- Load-bearing body of a locking rescue carabiner, closed on one side by a hinged gate. 4,000 a year, outdoors.
- Datum: hinge axis; Y inward, Z along the shut gate.
- Gate: fork gap 6.8 mm, pin 4.95 mm, tip at Z 81.5, sleeve about 24 mm across. Opened, it must admit a 48.3 mm tube.
- Gate's pocket: 10.2 mm wide from Z 62, narrowing to a 5.5 mm slot at Z 75.5; back wall at Y 3.
- Pusher: 2.3 mm round foot, up to 131 N, at Y 8, Z −0.7.
- Sleeve must be blocked by an edge at Y 9.6, Z −2 to −14.
- Keeper: 3 × 67 mm pin behind an M4 × 5 screw, entering at Y −4.8, Z −18.7, sloping 4.5° away from the nose.
- Loads: 4 kN without set, 40 kN breaking; gate tension then about 8 kN.
- Inside length 150 mm or more, outside 220 mm or less; 250 g at most.

The load hangs up to 25 mm from the spine's inside, so bending sizes the bar. At 4 kN a 16 mm round section, its centre 33 mm from the load, would see about 350 MPa, against about 500 MPa yield for 7075-T6. The I section described below, its centre 38 mm from the load, sees about 150 MPa. Steel strong enough would weigh over 400 g.

A 16 mm round bar all the way would miss the 40 kN: the gate's 8 kN would act 106 mm from the load in the upper bend, which makes 850 N m, and such a bar of 7075-T6 gives way at about 390 N m. The frame would hold only about 22 kN. So the bar is round only near the gate, where 8 kN at 40 mm make 320 N m. From Y 40 on it grows outward into a forged I section, 13 mm wide and, from Y 57 on, 26 mm deep in the frame's plane. Flanges and web are 6 mm thick round the upper load, and from the lower bend to past the keeper's seat. Elsewhere the flanges are 5 mm and the web 3 mm, to save weight.

The thick section bears about 1,000 N m, against 870 N m in the upper bend, where its centre lies 108 mm from the gate's line. The thin one bears about 880 N m toward the nose, against 780 N m, and about 730 N m in the spine, which also takes 33 kN of pull, against 670 N m. The frame comes to about 247 g and 210 mm outside. Beside the load the web also takes about 33 kN in shear; 6 × 20 mm at 330 MPa holds nearly 40 kN. A pull to 40 kN must prove the forging before the series.

The hinge end leans 26° to the spine, so that the gate can swing far enough for the tube. The upper bend is 25 mm inside, to seat it.

Rod is bent hot and drop forged, then nose and tongue are milled. The dies blend the steps of up to 1.6 mm that the model shows where round bar and I section meet. The tongue is 6.5 mm thick, for 0.15 mm a side in the fork. Above the hinge hole 5 mm of metal remains: 2 × 5 × 6.5 mm at 330 MPa shears at about 21 kN. A forged swell provides metal for the blocking edge at Y 9.6, which lies outside the plain bar.

The nose is a 9 mm bulb on a 5 mm neck, with rounded corners and no hook. The keeper pin ends in a blind seat, because the spine's inner side bears the most tension.

CAD program (FreeCAD, mm):

```python
"""Frame."""

import FreeCAD as App
import Part
from FreeCAD import Vector
from math import cos, radians, sin, tan

BAR_D = 16
GATE_SLANT = 26  # the shut gate against the spine
HINGE_STRAIGHT, SPINE_L = 2, 122
HEEL_R, FOOT_R, TOP_R, CROWN_R, NOSE_R = 52, 29, 33, 120, 32
TOP_BEND, CROWN_BEND = 105, 38
NOSE_BEND = 180 + GATE_SLANT - TOP_BEND - CROWN_BEND
BEAM_W, BEAM_IN, BEAM_OUT, BEAM_R = 13, -8.1, 17.9, 2  # the I section; its faces lie so far outside the bar's middle
BEAM_FROM, BAR_TO, POCKET_FROM, FAR = 40, 52, 55, 150  # Y where the I section starts, the round bar ends and the web starts
THICK, THIN = (6, 6), (5, 3)  # flange and web
TONGUE_T, TONGUE_ROOT, TONGUE_RAMP, RAMP_R = 6.5, -17.5, 55, 5.5
NECK_T, NECK_ROOT, NECK_RAMP = 5, 86, 45
BULB_T, BULB_TIP, BULB_TOP, BULB_R = 9, 66.5, 73, 3.1
NOSE_FRONT, NOSE_BACK = -6.8, 3  # the gate shuts on the back
EYE_OUT, EYE_TOP, EYE_LEAN, EYE_R = -8.6, 7.5, 30, 5.5  # the tongue's eye round the rivet
HINGE_D = 5
EYE_EDGE = 6.75  # least distance from the hinge to the eye's edge, on the pusher's side, which takes no pull
NOTCH_R, NOTCH_AT, NOTCH_LIP, NOTCH_SLOPE = 1.25, -0.7, -1.5, 50  # seat of the pusher's foot
LEDGE, LEDGE_TO = 9.6, -14.5  # the tongue's inner edge holds the sleeve unlocked until the gate is 2 degrees from shut
PAD_R, PAD_AT = 9, Vector(0, 3.6, -6.7)  # forged swell from which that edge is milled
GATE_TIP = 81.5
EDGE, BREAK = 0.5, 0.3  # chamfers and small fillets
PIN_D, PIN_L, PIN_SLOPE, SCREW_D, SCREW_AT = 3, 67, -4.5, 4, Vector(0, -4.8, -18.7)
PIN_HOLE, SCREW_L, SCREW_THREAD = 3.3, 5, 7
SEAT_POINT = 118  # the pin ends in a blind seat, kept shallow because the spine's inner side bears the most tension


def wire(path):
    """The wire along a path of lines (two points) and arcs (three points)."""
    return Part.Wire([(Part.Arc(*p) if len(p) == 3 else Part.LineSegment(*p)).toShape() for p in path])


def enclosed(path):
    """The face within a path, closed with a straight line."""
    return Part.Face(wire(path + [(path[-1][-1], path[0][0])]))


def outline(plane, corners):
    """The face within a polygon of (u, v, corner radius), which starts and ends on sharp corners."""
    spots = [Vector(u, 0, v) if plane == "XZ" else Vector(0, u, v) for u, v, _ in corners]
    path = []
    last = spots[0]
    for before, corner, after, (_, _, radius) in zip(spots, spots[1:], spots[2:] + spots[:1], corners[1:]):
        if not radius:
            path.append((last, corner))
            last = corner
            continue
        back = (before - corner).normalize()
        ahead = (after - corner).normalize()
        half = back.getAngle(ahead) / 2
        start = corner + back * (radius / tan(half))
        middle = corner + (back + ahead).normalize() * (radius / sin(half) - radius)
        end = corner + ahead * (radius / tan(half))
        path += [(last, start), (start, middle, end)]
        last = end
    return enclosed(path)


def block(plane, corners):
    """The outline as a solid, as far to one side of the plane as to the other."""
    normal = Vector(0, 1, 0) if plane == "XZ" else Vector(1, 0, 0)
    return outline(plane, corners).translated(normal * -BAR_D).extrude(normal * (2 * BAR_D))


def mirrored(corners):
    """The other half of an outline, running on in the same sense."""
    return [(-u, v, r) for u, v, r in corners[::-1]]


def point(diameter, angle):
    """The length of a drill's point."""
    return diameter / 2 / tan(radians(angle / 2))


def straight(path, length, heading):
    """Run the path on in a line."""
    start = path[-1][-1]
    a = radians(heading)
    path.append((start, start + Vector(0, length * cos(a), length * sin(a))))


def bend(path, heading, radius, angle):
    """Run the path on in an arc to the left."""
    start = path[-1][-1]
    a = radians(heading)
    middle, end = [
        start + Vector(0, radius * (sin(b) - sin(a)), radius * (cos(a) - cos(b)))
        for b in (radians(heading + angle / 2), radians(heading + angle))
    ]
    path.append((start, middle, end))


def centre_line(out=0):
    """The bar's middle, or the line that runs so far outside it. The long arm is as long as brings the nose in line with the hinge."""
    spine = 90 - GATE_SLANT
    crown = spine + TOP_BEND
    nose = crown + CROWN_BEND
    path = [(Vector(0, -out, EYE_TOP + 1), Vector(0, -out, -HINGE_STRAIGHT))]
    bend(path, -90, HEEL_R + out, 90 - GATE_SLANT)
    bend(path, -GATE_SLANT, FOOT_R + out, 90)
    straight(path, SPINE_L, spine)
    bend(path, spine, TOP_R + out, TOP_BEND)
    bend(path, crown, CROWN_R + out, CROWN_BEND)
    arm = (path[-1][-1].y + out - (NOSE_R + out) * (1 - cos(radians(NOSE_BEND)))) / sin(radians(NOSE_BEND))
    straight(path, arm, nose)
    bend(path, nose, NOSE_R + out, NOSE_BEND)
    path.append((path[-1][-1], Vector(0, -out, BULB_TIP - 1)))
    return path


def round_bar():
    section = Part.Wire([Part.makeCircle(BAR_D / 2, Vector(0, 0, EYE_TOP + 1), Vector(0, 0, -1))])
    bar = wire(centre_line()).makePipeShell([section], True, False, 1)
    pad = Part.makeSphere(PAD_R)
    pad.Placement = App.Placement(PAD_AT, App.Rotation(Vector(0, 1, 0), 90))
    return bar.fuse(pad)


def zone(*corners):
    """All that lies within a polygon of (y, z)."""
    return block("YZ", [(y, z, 0) for y, z in corners])


def beyond(y):
    """All that lies farther than y from the gate's line."""
    return zone((y, -FAR), (FAR, -FAR), (FAR, FAR), (y, FAR))


def belt(inner, outer, start, end):
    """A flat ring with rounded edges, from X start to end, between two lines that run so far outside the bar's middle."""
    width = Vector(end - start, 0, 0)
    ring = enclosed(centre_line(outer)).extrude(width).cut(enclosed(centre_line(inner)).extrude(width))
    edges = [edge for edge in ring.Edges if edge.BoundBox.XLength < 0.1]
    return ring.makeFillet(BEAM_R, edges).translated(Vector(start, 0, 0))


def i_beam():
    """The deep part of the frame. Its outside ramps up from the round bar, and pockets on both sides leave flanges and web."""
    ramped = zone((BEAM_FROM, 125), (BEAM_FROM, -58), (60, -73), (FAR, -73), (FAR, 143), (60, 143))
    thin = zone((60, 10), (FAR, 10), (FAR, 88), (97, 88), (97, FAR), (60, FAR))  # clear of the upper load and the keeper's seat
    beam = belt(BEAM_IN, BEAM_OUT, -BEAM_W / 2, BEAM_W / 2).common(ramped)
    for (flange, web), where in ((THICK, beyond(POCKET_FROM)), (THIN, thin)):
        pocket = belt(BEAM_IN + flange, BEAM_OUT - flange, web / 2, BEAM_W).common(where)
        beam = beam.cut(pocket).cut(pocket.mirror(Vector(0, 0, 0), Vector(1, 0, 0)))
    return beam


def ramp(thickness, root, angle):
    """Where the ramp from the root of a flat has left the bar."""
    out = BAR_D / 2 + 1
    return out, root + (out - thickness / 2) / tan(radians(angle)), 0


def eye_flank(z):
    """The eye's inner flank leans as the pusher does when the gate is shut."""
    return EYE_EDGE / cos(radians(EYE_LEAN)) - z * tan(radians(EYE_LEAN))


TONGUE_SIDE = [(TONGUE_T / 2, EYE_TOP + 2, 0), (TONGUE_T / 2, TONGUE_ROOT, RAMP_R), ramp(TONGUE_T, TONGUE_ROOT, -TONGUE_RAMP),
               (BAR_D, EYE_TOP + 2, 0)]
notch_apex = NOTCH_AT - NOTCH_R / tan(radians(45 - NOTCH_SLOPE / 2))
TONGUE_EDGE = [(EYE_OUT, NOTCH_LIP, 0), (EYE_OUT, EYE_TOP, EYE_R), (eye_flank(EYE_TOP), EYE_TOP, EYE_R),
               (EYE_EDGE, EYE_EDGE * tan(radians(EYE_LEAN / 2)), EYE_EDGE), (EYE_EDGE, notch_apex, NOTCH_R),
               (EYE_EDGE + (NOTCH_LIP - notch_apex) / tan(radians(NOTCH_SLOPE)), NOTCH_LIP, 0),
               (LEDGE, NOTCH_LIP - BREAK, EDGE), (LEDGE, LEDGE_TO, NOTCH_R), (LEDGE + 4, LEDGE_TO - 3, 0)]
NOSE_SIDE = [(BULB_T / 2, BULB_TIP - BREAK, BULB_R), (BULB_T / 2, BULB_TOP - (BULB_T - NECK_T) / 2, BULB_R), (NECK_T / 2, BULB_TOP, BULB_R),
             (NECK_T / 2, NECK_ROOT, RAMP_R), ramp(NECK_T, NECK_ROOT, NECK_RAMP)]
NOSE_FLANK = [(-BAR_D / 2 - 0.5, NECK_ROOT + 5, 0), (NOSE_FRONT, BULB_TIP, 1), (NOSE_BACK, BULB_TIP, BULB_R),
              (NOSE_BACK, GATE_TIP + 3, RAMP_R), (NOSE_BACK + 8, GATE_TIP + 8.5, 0)]
BELOW_NOSE = [(BAR_D, BULB_TIP - 2, 0), (-BAR_D, BULB_TIP - 2, 0)]
KEEPER = Vector(0, cos(radians(PIN_SLOPE)), sin(radians(PIN_SLOPE)))
SEAT_TO = SCREW_L + PIN_L - point(PIN_HOLE - PIN_D + 2 * BREAK, SEAT_POINT)

frame = round_bar().cut(beyond(BAR_TO)).fuse(i_beam())

# flats of the tongue; neck and bulb
for corners in (TONGUE_SIDE, mirrored(TONGUE_SIDE), mirrored(NOSE_SIDE) + NOSE_SIDE + BELOW_NOSE):
    frame = frame.cut(block("XZ", corners))

# eye, notch and inner edge of the tongue; front and back of the nose; hinge hole
for corners in (TONGUE_EDGE + [(BAR_D, BAR_D, 0), (-BAR_D, BAR_D, 0)], NOSE_FLANK + BELOW_NOSE):
    frame = frame.cut(block("YZ", corners))
frame = frame.cut(Part.makeCylinder(HINGE_D / 2, 2 * BAR_D, Vector(-BAR_D, 0, 0), Vector(1, 0, 0)))

frame = frame.cut(Part.makeCylinder(SCREW_D / 2, 2 * SCREW_THREAD, SCREW_AT - KEEPER * SCREW_THREAD, KEEPER))
pin_hole = Part.makeCylinder(PIN_HOLE / 2, SEAT_TO, SCREW_AT, KEEPER)
seat = Part.makeCone(PIN_HOLE / 2, 0, point(PIN_HOLE, SEAT_POINT), SCREW_AT + KEEPER * SEAT_TO, KEEPER)
frame = frame.cut(pin_hole.fuse(seat))

result = frame.removeSplitter()
Part.show(result)
```
